Between a toy's leg shaft and its speed brake, this gear raises the speed twice. At its fastest it is driven at 480 rpm, with about 0.5 N mm, by a 36-tooth wheel of module 0.4 at 9.0 mm, which lies from z −4.2 to −3.1 (mm along the axis from the motor's mid-plane) and turns at 120 rpm. It drives an 8-tooth pinion at 7.2 mm, from z −3.1 to −0.6, at 1,680 rpm. Bearings are plain 1.5 holes in ABS: one through a case floor from z −5.5 to −4.4, the other through a partition and its boss from z −0.3 to 1.4. A leg slides past the case at z −5.6. A pinion with a tip radius of 2.52 stands 9.0 away, and a large wheel of tip radius 8.28 stands 15.6 away, both up to about z −0.6. A trace of grease; 200,000 a year.

The speeds fix the tooth counts: 120 to 480 rpm from 36 teeth needs 9, and 480 to 1,680 rpm into 8 teeth needs 28. Both sets of teeth and the arbor are one acetal moulding, which runs in ABS holes without pins or bushes.

The 28-tooth wheel sits high, at z −1.8 to −0.7, well above the wheel that drives the pinion. Its 5.88 mm tip radius leaves 1.4 mm to the large wheel and 0.6 mm to the neighbouring pinion, so all three can share one level and the case stays thin.

Friction costs run time, so the journals are only 1.4 mm, with 0.1 mm of play. Shoulders of 2.4 mm take the end thrust, 0.1 mm from floor and partition, and keep the wheels from rubbing. The lower journal ends at z −5.4, inside the case; with the end play taken up it comes to −5.5, flush with the case's outside, so it doesn't stand out in the leg's way. Chamfers help both ends to find their holes.

The part in build123d (millimetres):

```python
"""Intermediate gear."""

import math
from build123d import *

lead_in = 0.3
least_lead = 0.2
module, pressure_angle, backlash = 0.4, 20, 0.06
wheel_form, pinion_form = (-0.45, 1.15, 1.15), (0.5, 0.8, 1.35)
middle_teeth = (9, 28)
middle_angle = 135
escape_angle = 45
face = 1.1
drive_face = 1.9
gear_gap = 0.2
wheel_gap = 0.5
end_play = 0.1
journal_d = 1.4
thrust_d = 2.4
bearing_h = 0.7
spring_w = 3.5
case_w = 11
case_wall = 1.1
partition_t = 1


def polar(r, angle, about=(0, 0)):
    return (about[0] + r * math.cos(math.radians(angle)), about[1] + r * math.sin(math.radians(angle)))


gear_floor, spring_floor = -case_w / 2 + case_wall, case_w / 2 - case_wall
spring_z = spring_floor - spring_w - 2 * end_play
partition_z = spring_z - partition_t
low_z = gear_floor + gear_gap  # underside of this gear's pinion and of the 36-tooth wheel
mid_z = low_z + face + wheel_gap  # of the large wheel
gears_top = mid_z + drive_face
top_z = gears_top - face  # of the intermediate wheel
arbor_top = spring_z + bearing_h
on_bottom = (Align.CENTER, Align.CENTER, Align.MIN)


def teeth(count, z0, z1, toward):
    """Involute teeth from z0 to z1. A wheel has a tooth toward its pinion, a pinion a gap toward its wheel."""
    pinion = count < 17
    (x, addendum, dedendum), alpha = pinion_form if pinion else wheel_form, math.radians(pressure_angle)
    pitch_r = module * count / 2
    base_r, root_r, tip_r = pitch_r * math.cos(alpha), pitch_r + module * (x - dedendum), pitch_r + module * (x + addendum)
    thick = module * (math.pi / 2 + 2 * x * math.tan(alpha)) - backlash / 2

    def half_angle(r):
        roll = math.acos(min(base_r / r, 1))
        return math.degrees(thick / (2 * pitch_r) + math.tan(alpha) - alpha - math.tan(roll) + roll)

    foot_r = max(base_r, root_r + module / 4)
    radii = [foot_r + (tip_r - foot_r) * t for t in (0, 0.1, 0.3, 0.6, 1)]
    with BuildPart() as gear:
        with BuildSketch(Plane.XY.offset(z0)):
            with BuildLine():
                for k in range(count):
                    at = toward + (k + pinion / 2) * 360 / count
                    for side in (1, -1):
                        Spline([polar(r, at + side * half_angle(r)) for r in radii])
                    CenterArc((0, 0), tip_r, at - half_angle(tip_r), 2 * half_angle(tip_r))
                    ThreePointArc(polar(foot_r, at + half_angle(foot_r)), polar(root_r, at + 180 / count),
                                  polar(foot_r, at + 360 / count - half_angle(foot_r)))
            make_face()
        extrude(amount=z1 - z0)
    return gear.part


def spindle(d, z0, z1, tip=0):
    """A round length on the Z axis, with a lead-in on both ends if tip is given."""
    with BuildPart() as round_bar:
        with Locations((0, 0, z0)):
            Cylinder(d / 2, z1 - z0, align=on_bottom)
        if tip:
            chamfer(round_bar.edges().filter_by(GeomType.CIRCLE), tip)
    return round_bar.part


def arbor():
    """Journals in the gear case and the partition, with a thrust shoulder at each."""
    with BuildPart() as pivots:
        add(spindle(journal_d, -case_w / 2 + end_play, gear_floor + face, least_lead))
        add(spindle(journal_d, partition_z - face, arbor_top, lead_in))
        add(spindle(thrust_d, gear_floor + end_play, partition_z - end_play))
    return pivots.part


with BuildPart() as gear:
    add(teeth(middle_teeth[0], low_z, top_z, middle_angle + 180))
    add(teeth(middle_teeth[1], top_z, gears_top, escape_angle))
    add(arbor())

result = gear.part
```
